- One of two pivots on which a small roof hatch turns through 128°. It is fixed to the mower's shell from below, after the hatch has been laid in place.
- Datum: the hinge axis, with distances measured outward from the mower's centre plane.
- Hatch lug: from 56.4 to 59.6 mm at the axis, with a 5.25 mm hole there.
- Shell: two round bosses at 83 and 95 mm, with flat faces 2.5 mm above the axis and pilot holes for 2.9 mm screws. A rib stands 5 mm ahead of the axis, at about 70 mm.
- Load: 11 N across the axis while a thumb tips the hatch.
- Outdoors, wet and dusty, never greased.
- 40,000 a year, the same piece on both sides.

An ungreased pivot against a plastic lug suggests acetal. Moulding gives the round tip and its mounting block in one shot.

The tip is 4.9 mm across, 0.35 mm less than the hole, and has a bevelled end. It stands only 4.6 mm out of the block. It can therefore be raised beside the lug and slid 5 mm inward with the hatch already in place. The 11 N acts 2.1 mm from the block: 23 N mm on a section modulus of 11.5 mm³ is 2 MPa.

The block is 10 mm wide, 5 thick and 40 long. Its top meets the boss faces and its front edge the rib. Two screws, 12 mm apart, stop it turning. Their heads sit in recesses 1.7 mm deep, which leaves 3.3 mm under load.

The mould parts through the pin's axis and the block drafts both ways from there. The piece is symmetrical about its length, so one shape serves left and right.

CAD program (CadQuery, mm):

```python
"""Hinge pin."""

import cadquery as cq

HINGE_D = 5
HINGE_W = 10
HINGE_SEAT = -0.8
HINGE_SCREWS_Y, HINGE_LUG_Y = (83, 95), 58
SMALL = (2.3, 3.3, 6.4)

r, tip, start, end = HINGE_D / 2, HINGE_LUG_Y - 2.5, HINGE_LUG_Y + 2.1, HINGE_SCREWS_Y[1] + 5
screws = [(0, y) for y in HINGE_SCREWS_Y]

bar = cq.Sketch().rect(HINGE_W, end - start).vertices().fillet(2)
block = (
    cq.Workplane("XY", origin=(0, (start + end) / 2, 0))
    .placeSketch(bar)
    .extrude(r, taper=1.0)
)
block = block.union(block.mirror("XY"))

pin = (
    cq.Workplane("XY")
    .polyline([(0, tip), (r - 0.55, tip), (r - 0.05, tip + 0.5), (r - 0.05, start + 1), (0, start + 1)])
    .close()
    .revolve(360, (0, 0, 0), (0, 1, 0))
)

bottom = cq.Workplane("XY", origin=(0, 0, -r))
holes = bottom.pushPoints(screws).circle(SMALL[1] / 2).extrude(2 * r)
seats = bottom.pushPoints(screws).circle(6 / 2).extrude(HINGE_SEAT + r)

result = block.union(pin).cut(holes).cut(seats)
```
